Last gear of the train that drives each wheel of a cat toy car. Positions are in mm from the car's middle plane, outward along the axle.

It is driven by a 10-tooth acetal pinion: module 0.4, 20 degrees, profile shift +0.4, reaching to 15.7, with its centre 8.0 from the axle. A larger wheel on the pinion's hub ends at 13.1 and sweeps across the space inside that. The room round the gear is 13.4 across, and the cover's inner face is at 16.

The gear sits fast on a 2 mm steel shaft, diamond-knurled at that spot, which enters it smooth end first from the cover's side. It must also stop the shaft from sliding outward, even when the wheel is pulled off its catch, which takes 17 N. Torque is 11 mN·m at most, with the motor held at its current limit; at about 414 rpm it is 3 mN·m. Two per car: 400,000 a year.

With the centres 8.0 mm apart, the gear has 2 × 8 / 0.4 − 10 = 30 teeth. It is moulded in nylon 6, because the pinion is acetal.

The teeth are 2 mm wide, from 13.6 to 15.6, which keeps them 0.5 mm clear of the larger wheel and within the pinion's length. At a pitch radius of 6 mm they carry 11 / 6 = 1.8 N. The tip circle is 12.64 mm, 0.38 clear of the room.

The bore is 1.9 mm, so the 2 mm knurl bites into it, and it has to hold 11 N round the shaft's surface and 17 N along it, 20 N together. Over the 1.95 mm of full bore that is 20 / (π × 2 × 1.95) = 1.6 MPa, which is little for nylon. A lead-in at the mouth, on the cover's side, centres the knurl as it is pressed in. A low boss, 4.2 mm across, ends at 15.85. It meets the cover after 0.15 mm of float, so the shaft needs no clip and the teeth never rub on the cover.

The model, in CadQuery:

```python
"""Output gear. It goes on over the smooth inner end of its shaft."""

from math import acos, cos, degrees, pi, radians, sin, tan
import cadquery as cq

gap = 0.1  # added to the shaft's diameter to give the boss's radius
lead_in = 0.3
module, shift, backlash, pressure_angle = 0.4, 0.4, 0.08, 20
pinion_addendum, wheel_addendum, root_clearance = 0.9, 1.2, 0.2  # in modules
stages = [(9, 30), (10, 32), (10, 30)]  # pinion and wheel, from the motor on: 32 to 1
cover_in = 16
third_face = (13.6, 15.6)
shaft_d = 2
end_play = 0.15
knurl_grip = 0.1


def polar(r, angle):
    return r * cos(radians(angle)), r * sin(radians(angle))


def turned(points):
    """A solid of revolution about z, from its (radius, z) corners."""
    return cq.Workplane("XZ").polyline(points).close().revolve(360, (0, 0, 0), (0, 1, 0))


def teeth(workplane, count):
    """Involute teeth. Pinions are shifted outward, wheels inward as far. The wheels' long teeth keep the contact ratio over 1 even with the centres 0.2 too far apart."""
    x, addendum, mate_addendum = (shift, pinion_addendum, wheel_addendum) if count < 17 else (-shift, wheel_addendum, pinion_addendum)
    pitch_r, alpha = module * count / 2, radians(pressure_angle)
    base_r, root_r, tip_r = pitch_r * cos(alpha), pitch_r + module * (x - mate_addendum - root_clearance), pitch_r + module * (x + addendum)
    thickness = module * (pi / 2 + 2 * x * tan(alpha)) - backlash / 2

    def flank(r, middle, side):
        roll = acos(base_r / max(r, base_r))
        return polar(r, middle + side * degrees(thickness / 2 / pitch_r + tan(alpha) - alpha - tan(roll) + roll))

    pitch, flank_r = 360 / count, (2 * base_r + tip_r) / 3
    outline = workplane.moveTo(*flank(root_r, 0, -1))
    for middle in (k * pitch for k in range(count)):
        outline = (
            outline.lineTo(*flank(base_r, middle, -1))
            .threePointArc(flank(flank_r, middle, -1), flank(tip_r, middle, -1))
            .threePointArc(polar(tip_r, middle), flank(tip_r, middle, 1))
            .threePointArc(flank(flank_r, middle, 1), flank(base_r, middle, 1))
            .lineTo(*flank(root_r, middle, 1))
            .threePointArc(polar(root_r, middle + pitch / 2), flank(root_r, middle + pitch, -1))
        )
    return outline.close()


def pressed_bore(d, mouth, end):
    """A bore that grips a knurl or a pin, with a lead-in at its mouth."""
    throat = mouth + (lead_in if end > mouth else -lead_in)
    return turned([(0, mouth), (d / 2 + 0.25, mouth), (d / 2, throat), (d / 2, end), (0, end)])


boss = (
    cq.Workplane("XY", origin=(0, 0, third_face[1]))
    .circle(shaft_d + gap)
    .extrude(cover_in - end_play - third_face[1])
)

result = (
    teeth(cq.Workplane("XY", origin=(0, 0, third_face[0])), stages[2][1])
    .extrude(third_face[1] - third_face[0])
    .union(boss)
    .cut(pressed_bore(shaft_d - knurl_grip, cover_in - end_play, third_face[0]))
)
```
